- This arm carries the left leg of a walking exoskeleton from a carrier behind the back, round the wearer's waist.
- Datum: midpoint between the hip axes; x back, y to the right, z up.
- Leg clamp: lies on the arm's outer face at y = -200. Four M5 screws, 50 mm apart in x at z = 117 and 157; first pair at x = ±25, with three more settings backward in steps of 10.
- Carrier: channel open to the front at x = 184, floor at x = 194.3, z = 120.8 to 166. Between y = -12 and -116 it rises to z = 171.2. M6 threads every 10 mm from y = -21 to -111, at z = 129 and 159. The back plate, screwed on at x = 184, covers the channel's front above z = 165.3 and, as far out as y = -82, below z = 123.3.
- Width travel from the middle setting: 40 mm in, 30 out; it must not pull out.
- A leg cable crosses the arm at z = 139 near the hip and again at the rear corner; its plugs need 8 mm. Its cover takes M3 screws from inside at (x, z) = (70, 152) and (114, 126).
- Load: 85 N m about the hip axis.
- 100 a year.

Hip torque bends the arm at the side and twists it behind. One flat band, laser cut from 10 mm 7075 and bent once, carries both without a joint at the corner.

The side is 56 mm high, which leaves 8 mm beyond each screw row. Eight of the nine holes in a row give the four settings; the one at x = 15 serves none. The rear is 44 mm high to enter the channel. There 85 N m gives 68 MPa of shear, and about 110 MPa in the two strips beside the 8 mm cable slot.

The inside bend radius is 64 mm. The outer fibre still stretches 7 %, so first bends are checked for cracks. In the T6 temper, 10 mm sheet would need a radius of about 90 mm, nine times its thickness, so the band is bent annealed and hardened to T6 before it is drilled. The screw holes are drilled in a jig after bending, which keeps the bend's scatter out of their positions.

Four holes of 6.6 mm clamp the tongue to the carrier. An ear on its tip, 34 mm long and 6 mm high, runs in the raised part of the channel and meets its end at the widest setting.

The part in build123d (millimetres):

```python
"""Left waist arm."""

import math
from build123d import *

LEFT = 1
LEG_PLANE = 216  # the leg's reference plane, from the middle between the hips
STOCK_PLAY = 0.3  # where the thickness of unmachined sheet counts
PITCH = {2.5: 0.45, 3: 0.5, 4: 0.7, 5: 0.8, 6: 1, 8: 1, 16: 1}  # M8 and M16 are fine threads
TAP_DRILL = {2.5: 2.05, 3: 2.5, 4: 3.3, 5: 4.2, 6: 5, 8: 7, 16: 15}
CLEAR = {2.5: 2.9, 3: 3.4, 4: 4.5, 5: 5.5, 6: 6.6}
DRILL_POINT = 140
SLIDER_IN = -16
BAND_FOOT, BAND_TOP, BAND_REAR_FOOT, BAND_T, BAND_R, BAND_FRONT = 109, 165, 121, 10, 64, -32
BAND_ROWS, BAND_SCREW_X, BAND_PITCH, BAND_HOLES = (117, 157), 25, 10, 9
TONGUE_TIP, WIDTH_COLUMNS, WIDTH_ROWS = 52, (61, 81), (129, 159)  # from the middle; four M6 clamp each tongue
EAR_L, EAR_H, TRACK_R = 34, 6, 3  # the ear on a tongue's tip keeps it in the carrier
TRUNK_Z = 139
BACK_X = 184


def polar(r, angle, centre=(0, 0)):
    return centre[0] + r * math.cos(math.radians(angle)), centre[1] + r * math.sin(math.radians(angle))


def facing(point, normal):
    """A place on a face, with its Z along the outward normal."""
    return Location(Plane(point, z_dir=normal))


def outline(corners):
    """A polygon; a corner with a third number is rounded to that radius."""
    points = [c[:2] for c in corners]
    area = sum(a[0] * b[1] - a[1] * b[0] for a, b in zip(points, points[1:] + points[:1]))
    with BuildSketch() as sketch:
        Polygon(*(points if area > 0 else points[::-1]), align=None)
        for x, y, radius in (c for c in corners if len(c) == 3):
            fillet(sketch.vertices().sort_by_distance((x, y, 0))[0], radius)
    return sketch.sketch


def panel(x0, x1, y0, y1, radius=None):
    return outline([(x, y, radius) if radius else (x, y) for x, y in ((x0, y0), (x1, y0), (x1, y1), (x0, y1))])


def slot(width, *points):
    """A round-ended slot from centre to centre through the points."""
    with BuildSketch() as sketch:
        for a, b in zip(points, points[1:]):
            SlotCenterPoint(((a[0] + b[0]) / 2, (a[1] + b[1]) / 2), b, width)
    return sketch.sketch


def pad(sketch, z0, z1, plane=Plane.XY, mode=Mode.ADD):
    """Extrudes the sketch between two heights above the plane."""
    extrude(plane.offset(z0) * sketch, amount=z1 - z0, dir=plane.z_dir, mode=mode)


def turn(profile, mode=Mode.ADD):
    """Revolves a profile of (diameter, z) corners about Z; a third number chamfers that corner."""
    corners = []
    for before, (d, z, *edge), after in zip(profile[-1:] + profile[:-1], profile, profile[1:] + profile[:1]):
        here = Vector(d / 2, z)
        ends = [here + (Vector(n[0] / 2, n[1]) - here).normalized() * edge[0] for n in (before, after)] if edge else [here]
        corners += [(p.X, p.Y) for p in ends]
    return revolve(Plane.XZ * outline(corners), Axis.Z, mode=mode)


def sink(places, *steps):
    """Holes at the places, from (diameter, depth) steps."""
    tool = turn([(0, -steps[0][1]), *((d, -depth) for d, depth in steps), *([(0, -steps[-1][1])] if steps[-1][0] else [])], Mode.PRIVATE)
    with Locations(*places):
        add(tool, mode=Mode.SUBTRACT)


def point_length(d):
    return d / 2 / math.tan(math.radians(DRILL_POINT / 2))


def drill(places, d, depth):
    sink(places, (d, 0), (d, depth))


def blind_tap(places, m, depth):
    core, bottom = TAP_DRILL[m], depth + 2 * PITCH[m]
    sink(places, (m, 0), (m, depth), (core, depth), (core, bottom), (0, bottom + point_length(core)))


def curved_sheet(shape, radius, thickness, middle=0):
    """A sheet bent about Z to this outer radius, whose outside looks like the shape from +X."""
    arc = Edge.make_three_point_arc(*[(*polar(radius, a), middle - 150) for a in (-80, 0, 80)])
    prism = Solid.extrude((Plane.YZ * shape).face(), (radius + 1, 0, 0))
    skin = Face.extrude(arc, (0, 0, 300)).intersect(prism).faces()[0]
    thicken(skin, thickness, normal_override=(-1, 0, 0))


BAND_INSIDE, BAND_BACK = LEG_PLANE + SLIDER_IN - BAND_T, BACK_X + STOCK_PLAY
BEND_X, BEND_Y = BAND_BACK - BAND_R, BAND_INSIDE - BAND_R
BEND_HALF = (BAND_R + BAND_T) * math.sin(math.radians(45))
BAND_TAPER = (-16, 30)  # where the band deepens, across the bend
SIDE_WAY, REAR_WAY, WAY_W = (0, 30), (4, 7), 8  # cable slots in the band; the rear one lies to both sides of the bend's end
BAND_HOLE_X = [BAND_PITCH * k - BAND_SCREW_X for k in range(BAND_HOLES)]
WIDTH_SCREWS = [(x, y) for x in WIDTH_COLUMNS for y in WIDTH_ROWS]


def band_faces():
    """An arm's side, bend and rear, each with its cable slot."""
    ear, top = TONGUE_TIP + EAR_L, BAND_TOP + EAR_H
    rear = outline([(BEND_Y, BAND_REAR_FOOT), (BEND_Y, BAND_TOP), (ear, BAND_TOP, 1), (ear, top, TRACK_R), (TONGUE_TIP, top, 4), (TONGUE_TIP, BAND_REAR_FOOT, 4)])
    bend = outline([(-BEND_HALF, BAND_REAR_FOOT), (BAND_TAPER[0], BAND_REAR_FOOT, 40), (BAND_TAPER[1], BAND_FOOT, 40), (BEND_HALF, BAND_FOOT), (BEND_HALF, BAND_TOP), (-BEND_HALF, BAND_TOP)])
    ways = (SIDE_WAY, (-BEND_HALF, REAR_WAY[1] - BEND_HALF), (BEND_Y - REAR_WAY[0], BEND_Y))
    return [face - slot(WAY_W, *[(x, TRUNK_Z) for x in way]) for face, way in zip((panel(BAND_FRONT, BEND_X, BAND_FOOT, BAND_TOP), bend, rear), ways)]


def band_holes(side):
    """Diameter and places of the depth holes and of the width screws' holes."""
    return [(CLEAR[5], [facing((x, -side * (BAND_INSIDE + BAND_T), z), (0, -side, 0)) for x in BAND_HOLE_X for z in BAND_ROWS]),
            (CLEAR[6], [facing((BAND_BACK + BAND_T, -side * y, z), (1, 0, 0)) for y, z in WIDTH_SCREWS])]


def duct_screws(side, lift=0):
    return [facing((x, -side * (BAND_INSIDE - lift), TRUNK_Z + side * z), (0, side, 0)) for x, z in WAIST_DUCT_SCREWS]


WAIST_DUCT_SCREWS = ((70, 13), (114, -13))
WAIST_DUCT_THREAD = 6.5
side = LEFT

front, bend, rear = band_faces()
with BuildPart(mode=Mode.PRIVATE) as corner:
    curved_sheet(bend, BAND_R + BAND_T, BAND_T, TRUNK_Z)
with BuildPart() as arm:
    pad(front, -BAND_INSIDE - BAND_T, -BAND_INSIDE, Plane.XZ)
    add(Pos(BEND_X, BEND_Y) * Rot(0, 0, 45) * corner.part)
    pad(rear, BAND_BACK, BAND_BACK + BAND_T, Plane.YZ)
    if side == LEFT:
        mirror(about=Plane.XZ, mode=Mode.REPLACE)
    for d, holes in band_holes(side):
        drill(holes, d, BAND_T)
    blind_tap(duct_screws(side), 3, WAIST_DUCT_THREAD)

result = arm.part
```
